- Wet, sunlit foredeck of a small boat: this strip gives grip along the centreline, where two fin tubes come up through the deck.
- Datum: the fore tube. The second stands 80 mm aft of it.
- Both tubes are 19 mm in diameter and end 2 mm above the deck. A washer of 24 mm diameter, 2.5 mm thick, lies across each end, under the 7.5 mm high head of an M12 bolt.
- A ring of elastic sealant fills the deck's hole round each tube, out to 23 mm diameter.
- The deck is flat within 1 mm from 175 mm ahead of the datum to 245 mm aft, where a frame foot begins.
- It is walked on at the quay.
- Two per boat, eight a year.

The strip has to grip wet shoes, stand sun and salt, and pass two tubes without leaving a step. Solid EPDM does the first two.

Its thickness is the tubes' height, 2 mm. The rubber then ends level with them, and each washer lies flat on metal instead of squeezing rubber. A step remains all the same: washer and bolt head stand 2.5 + 7.5 = 10 mm above the strip at each tube, and a shoe can catch on them. No 2 mm strip can hide that, so both heads must be marked in a bright colour before the deck is walked on.

It is 370 mm long, from 140 mm ahead of the fore tube to 230 mm aft, inside that stretch of deck at both ends. The width of 24 mm just covers the 23 mm sealant rings and keeps the sun off them.

The two holes are 19.5 mm. That leaves only 2.25 mm of rubber on each side, so the strip must be handled with care until it is bonded; afterwards the bond to the deck fore and aft of each hole takes the pull off those necks, which themselves lie mostly over sealant. The ends have 5 mm corners, which lift less easily than square ones. A laser cuts the outline and holes from sheet without a die.

CAD program (build123d, mm):

```python
"""Fin tread. The origin is the middle of the strip's fore end, on the deck; x runs aft and z up, so the fore tube, the brief's datum, is at x = 140.

TREADS (start and length) and FIN_STOCK_X (the tubes) count from the boat's stem."""

from build123d import *

RUBBER_T = 2
TREADS = ((885, 370), (1435, 285), (2625, 180))
TREAD_W = 24
FIN_STOCK_X = (1025, 1105)
FIN_TUBE_D = 19
UP = (Align.CENTER, Align.CENTER, Align.MIN)
CUT = Mode.SUBTRACT


def spot(at, way):
    return Plane(at, z_dir=way).location


def rod(at, way, d, length, mode=Mode.ADD):
    with Locations(spot(at, way)):
        Cylinder(d / 2, length, align=UP, mode=mode)


def bore(at, way, d, depth):
    rod(at, way, d, depth, CUT)


def make_tread(length):
    with BuildPart() as tread:
        with BuildSketch():
            with Locations((length / 2, 0)):
                RectangleRounded(length, TREAD_W, 5)
        extrude(amount=RUBBER_T)
    return tread.part


def make_fore_tread():
    return make_tread(TREADS[0][1])


with BuildPart() as tread:
    add(make_fore_tread())
    for x in FIN_STOCK_X:
        bore((x - TREADS[0][0], 0, 0), (0, 0, 1), FIN_TUBE_D + 0.5, RUBBER_T)

result = tread.part
```
